The last gear of a toy gearbox has to turn a 3 mm steel shaft, which is knurled where the gear sits, with up to 0.1 N m.

Heights are from the gear's lower face:
- A ten-tooth pinion drives it: module 0.5, profile shift +0.3, 10.75 mm away, ending at 2.0 mm. The ratio is 3.3:1.
- Another gear's end lies 0.5 mm below the lower face.
- The housing's cover lies between 2.4 and 4.0 mm, with a 5.8 mm hole round the shaft. The gear must find its bearing there.
- A collar, pinion or rotor is pressed onto the shaft from outside, against this gear. It must be kept just off the cover, so that the pair holds the shaft endwise.

Quantity: 500,000 a year. The gearbox is greased once.

The ratio asks for 33 teeth, and the pinion's +0.3 shift is answered with -0.3 to keep the centre distance. The toothed part is 2.3 mm thick, which covers the pinion's end and still leaves 0.1 mm under the cover.

A hub of 5.6 mm runs in the cover's hole with 0.2 mm of play. It is 4.2 mm long overall and so stands 0.2 mm proud of the cover. The collar seats on its end, and the shaft is held endwise with 0.3 mm of play in all.

The gear is moulded in acetal, which, once greased, runs well enough against both the pinion and the cover. The bore is 2.92 mm for a 3 mm shaft. The knurl bites into 1.3 mm of hub wall and carries the torque without a flat or key, so the gear can go on at any angle.

The part in build123d (millimetres):

```python
"""Output gear."""

import math
from build123d import *

PLAN = Plane.XY
CUT = Mode.SUBTRACT
RIB_DRAFT = 0.6
AXLE_PRESS = 2.92
MODULE = 0.5
WHEEL_Z = 33
SHIFT = 0.3
GEAR_FACE = 2
OUTPUT_LEVEL = 10.1
OUTPUT_HUB = 5.6
CASE_H = 12.5
COVER_T = 1.6
GEARBOX_L = CASE_H + COVER_T
OUTPUT_END = GEARBOX_L + 0.2  # what is pressed on up to here takes the shaft's thrust on the cover


def sin(degrees):
    return math.sin(math.radians(degrees))


def cos(degrees):
    return math.cos(math.radians(degrees))


def tan(degrees):
    return math.tan(math.radians(degrees))


def polar(radius, degrees):
    return radius * cos(degrees), radius * sin(degrees)


def peg(at, w0, w1, d, on=PLAN, draft=RIB_DRAFT):
    """A round pin or hole, d across at w0, that narrows toward w1."""
    base, length = Plane(on.from_local_coords((*at, w0)), z_dir=on.z_dir * math.copysign(1, w1 - w0)), abs(w1 - w0)
    return Solid.make_cone(d / 2, d / 2 - length * tan(draft), length, base) if draft else Solid.make_cylinder(d / 2, length, base)


def bore(at, w0, w1, d, on=PLAN):
    return peg(at, w0, w1, d, on, 0)


def gear_face(module, teeth, shift):
    """Involute teeth of 20 degrees with a moulded gear's backlash; the first tooth lies on +x."""
    pitch = module * teeth / 2
    base, tip, root = pitch * cos(20), pitch + module * (0.95 + shift), pitch - module * (1.25 - shift)
    involute = lambda r: math.tan(math.acos(min(base / r, 1))) - math.acos(min(base / r, 1))
    half = lambda r: math.degrees(module * (math.pi / 2 + 2 * shift * tan(20) - 0.09) / (2 * pitch) + involute(pitch) - involute(r))
    radii, edges = (root, (root + tip) / 2, tip), []
    for k in range(teeth):
        middle = 360 * k / teeth
        rising, falling = [polar(r, middle - half(r)) for r in radii], [polar(r, middle + half(r)) for r in radii[::-1]]
        edges += [Edge.make_three_point_arc(*rising), Edge.make_line(rising[2], falling[0]), Edge.make_three_point_arc(*falling)]
        edges.append(Edge.make_line(falling[2], polar(root, middle + 360 / teeth - half(root))))
    return Face(Wire(edges))


hub = OUTPUT_END - OUTPUT_LEVEL
with BuildPart() as gear:
    extrude(gear_face(MODULE, WHEEL_Z, -SHIFT), amount=GEAR_FACE + 0.3, dir=(0, 0, 1))
    add(bore((0, 0), 0, hub, OUTPUT_HUB))
    add(bore((0, 0), 0, hub, AXLE_PRESS), mode=CUT)

result = gear.part
```
